This piston drives a pneumatic gripper that two springs close when the air fails. Heights in mm from its underside in the closed position.
- Cylinder: bore 31, up to 8 bar on either side, sealed by a 1.78 quad ring. Opening air enters at the wall between 4.5 and 6.5.
- Below: it rests in a dish 27.8 across and 3.4 deep.
- Above: after 9.6 of travel it stops on a boss 14.4 across, at 24.8.
- Rod: 9.94 in diameter, end at 9, threaded M5 for an M5 × 25 cap screw from below. No air may pass along it.
- Springs, seated above at 32.7: outer 24.8/20.0, free length 49.3, closed 30.7; inner 18.8/15.0, free length 46.3, closed 29.9. Together up to 280 N.
- It carries a ring magnet, 30 × 27.5 × 2.5.
- Quantity: 1,500 a year.

The springs need most of the height, so the piston is a cup around them: 25.7 inside, with a floor 2 thick. Under the inner spring a seat 19 across raises the floor to 2.8, where it bends at the hub. That corner is the weak spot and needs a fatigue test.

The skirt is 27.4 outside, to enter the dish, which leaves a wall of only 0.85. The sealing land, 30.9 across, starts at 6.5, above the air inlet. The magnet sits on top of it.

The hub is 15.2 high, so it meets the boss after exactly 9.6. It holds the rod's end and an O-ring.

The screw's head sits 5.1 deep, which puts 21.1 of thread in the rod. The free outer spring stands 18.6 longer than when closed, so the screw has 2.5 mm, three turns, before the springs bear.

It is turned from 6061-T6, its cup milled, and hard anodised because the land slides.

CAD program (FreeCAD, mm):

```python
"""Piston."""

import FreeCAD as App
import Part
from FreeCAD import Vector

LEAD_IN = 0.3
BORE = 31
GUIDE_D = 14.4
ROD_D = 10
CORD_DEPTH = 1.2
CORD_GROOVE = 2
PISTON_PLAY = 0.1
SKIRT_D, LAND_Z, PISTON_NOSE = 27.4, 6.5, 0.5
SEAL_Z = 8.4
SEAL_GROOVE = 2.3
SEAL_ROOT = 28
MAGNET_Z = 12.2
MAGNET_H = 2.5
CUP_D, CUP_FLOOR, CUP_R = 25.7, 2, 0.2  # its corners stay clear of the springs
SEAT_D, SEAT_H = 19, 0.8  # the inner spring's seat, which thickens the floor where it bends at the hub
HUB_D, HUB_H, SOCKET_Z = GUIDE_D, 15.2, 9
PISTON_SCREW = 5
PISTON_BORE_D = 9
PISTON_BORE_L = 5.1
HUB_RING_Z = (SOCKET_Z + HUB_H) / 2
CLEARANCE = {2.5: 2.9, 3: 3.4, 5: 5.5}
UP = Vector(0, 0, 1)

PISTON_D, PISTON_H = BORE - PISTON_PLAY, MAGNET_Z + MAGNET_H

# half section, as (radius, z)
profile = [
    # skirt and nose
    (PISTON_BORE_D / 2, 0),
    (SKIRT_D / 2 - PISTON_NOSE, 0),
    (SKIRT_D / 2, PISTON_NOSE),
    (SKIRT_D / 2, LAND_Z),
    # land with the seal groove
    (PISTON_D / 2 - LEAD_IN, LAND_Z),
    (PISTON_D / 2, LAND_Z + LEAD_IN),
    (PISTON_D / 2, SEAL_Z),
    (SEAL_ROOT / 2, SEAL_Z),
    (SEAL_ROOT / 2, SEAL_Z + SEAL_GROOVE),
    (PISTON_D / 2, SEAL_Z + SEAL_GROOVE),
    (PISTON_D / 2, MAGNET_Z - LEAD_IN),
    (PISTON_D / 2 - LEAD_IN, MAGNET_Z),
    # magnet seat
    (SKIRT_D / 2, MAGNET_Z),
    (SKIRT_D / 2, PISTON_H),
    # cup and spring seat
    (CUP_D / 2 + LEAD_IN, PISTON_H),
    (CUP_D / 2, PISTON_H - LEAD_IN),
    (CUP_D / 2, CUP_FLOOR),
    (SEAT_D / 2, CUP_FLOOR),
    (SEAT_D / 2, CUP_FLOOR + SEAT_H),
    # hub
    (HUB_D / 2, CUP_FLOOR + SEAT_H),
    (HUB_D / 2, HUB_H - LEAD_IN),
    (HUB_D / 2 - LEAD_IN, HUB_H),
    # rod socket with the cord groove
    (ROD_D / 2 + LEAD_IN, HUB_H),
    (ROD_D / 2, HUB_H - LEAD_IN),
    (ROD_D / 2, HUB_RING_Z + CORD_GROOVE / 2),
    (ROD_D / 2 + CORD_DEPTH, HUB_RING_Z + CORD_GROOVE / 2),
    (ROD_D / 2 + CORD_DEPTH, HUB_RING_Z - CORD_GROOVE / 2),
    (ROD_D / 2, HUB_RING_Z - CORD_GROOVE / 2),
    (ROD_D / 2, SOCKET_Z),
    # screw hole and its counterbore
    (CLEARANCE[PISTON_SCREW] / 2, SOCKET_Z),
    (CLEARANCE[PISTON_SCREW] / 2, PISTON_BORE_L),
    (PISTON_BORE_D / 2, PISTON_BORE_L),
]
points = [Vector(r, 0, z) for r, z in profile]
section = Part.Face(Part.makePolygon(points + points[:1]))
piston = section.revolve(Vector(0, 0, 0), UP, 360)

# inner corners of the cup, the seat and the hub
corners = [
    (CUP_D / 2, CUP_FLOOR),
    (SEAT_D / 2, CUP_FLOOR),
    (HUB_D / 2, CUP_FLOOR + SEAT_H),
]
edges = [
    e for e in piston.Edges
    if isinstance(e.Curve, Part.Circle)
    and any(abs(e.Curve.Radius - r) < 0.01 and abs(e.Curve.Center.z - z) < 0.01 for r, z in corners)
]
piston = piston.makeFillet(CUP_R, edges)

result = piston
Part.show(result)
```
